This gear drives a robot's carriage along a fixed rack, around the clock.

Datum: the reducer's output face; depth is measured along the shaft.
- Shaft: 22 mm, from a 30 mm shoulder at depth 12 to its end at 48, with an M8 thread in the end. Key 6 × 6 × 28 mm, from 16 to 44.
- Rack: module 2, pressure angle 20°, hardened. Its pitch line is 32 mm from the shaft's axis and its teeth lie between depths 36.8 and 59.
- A 5.5 mm retaining washer goes on the far end. A fixed surface follows at depth 64.9.
- The reducer stands above a 94 mm hole; the gear is lifted out through it, still on the shaft.
- 1,090 N peak at the teeth, 600 rpm.
- 200 a year.

A 32 mm pitch radius at module 2 gives 32 teeth and a 68 mm tip diameter, which passes the 94 mm hole. The rack lies deep below the reducer, so the gear is 44.5 mm long with teeth only on the last 21 mm. They overlap the rack by 19.7 mm. Tooth bending at the peak is 1,090 / (19.7 × 2 × 0.36) = 77 MPa.

The rest is a 36 mm hub that stands on the shaft's shoulder. Over the keyway it keeps 4.2 mm of wall. The gear ends at depth 56.5, which leaves 2.9 mm under the washer.

C45 is turned, hobbed and broached. The teeth are induction hardened to match the rack, and the bore is ground afterwards because hardening moves it. The teeth are cut 0.1 mm thin for backlash.

The model, in CadQuery:

```python
"""Pinion. z = 0 is the hub's face on the shaft's shoulder, at depth 12; z grows with the depth."""

import math
import cadquery as cq

SHAFT = 22
KEY = 6
KEYWAY = 2.8  # DIN 6885: depth in the hub
MODULE = 2
PINION_TEETH = 32
PINION_L = 44.5
PINION_FACE = 21
HUB_D = 36
PRESSURE_ANGLE = 20
BACKLASH = 0.1
LEAD_IN = 0.5


def toothed(plane, module, teeth):
    """The outline of hobbed teeth; a tooth stands on +X."""
    pitch_r, alpha = module * teeth / 2, math.radians(PRESSURE_ANGLE)
    base, root, tip = pitch_r * math.cos(alpha), pitch_r - 1.25 * module, pitch_r + module
    inv = lambda a: math.tan(a) - a
    half = lambda r: (module * math.pi / 2 - BACKLASH) / (2 * pitch_r) + inv(alpha) - inv(math.acos(min(base / r, 1)))
    polar = lambda r, a: (r * math.cos(a), r * math.sin(a))
    start, step = max(base, root), math.tau / teeth
    middle = start + 0.4 * (tip - start)

    wheel = plane.moveTo(*polar(root, -half(root)))
    for a in (k * step for k in range(teeth)):
        if root < base:
            wheel = wheel.lineTo(*polar(base, a - half(base)))
        wheel = (
            wheel.threePointArc(polar(middle, a - half(middle)), polar(tip, a - half(tip)))
            .threePointArc(polar(tip, a), polar(tip, a + half(tip)))
            .threePointArc(polar(middle, a + half(middle)), polar(start, a + half(start)))
        )
        if root < base:
            wheel = wheel.lineTo(*polar(root, a + half(root)))
        wheel = wheel.threePointArc(polar(root, a + step / 2), polar(root, a + step - half(root)))
    return wheel.close()


z0 = PINION_L - PINION_FACE
b, c = SHAFT / 2, LEAD_IN

teeth = toothed(cq.Workplane("XY", origin=(0, 0, z0)), MODULE, PINION_TEETH).extrude(PINION_FACE)
hub = cq.Workplane("XY").circle(HUB_D / 2).extrude(z0).faces("<Z").edges().chamfer(c)

# Bore, with lead-ins
bore = (
    cq.Workplane("XZ")
    .polyline([(0, 0), (b + c, 0), (b, c), (b, PINION_L - c), (b + c, PINION_L), (0, PINION_L)])
    .close()
    .revolve(360, (0, 0, 0), (0, 1, 0))
)

# DIN 6885 keyway in a hub
keyway = cq.Workplane("XY").box(b + KEYWAY, KEY, PINION_L, centered=(False, True, False))

result = teeth.union(hub).cut(bore).cut(keyway)
```
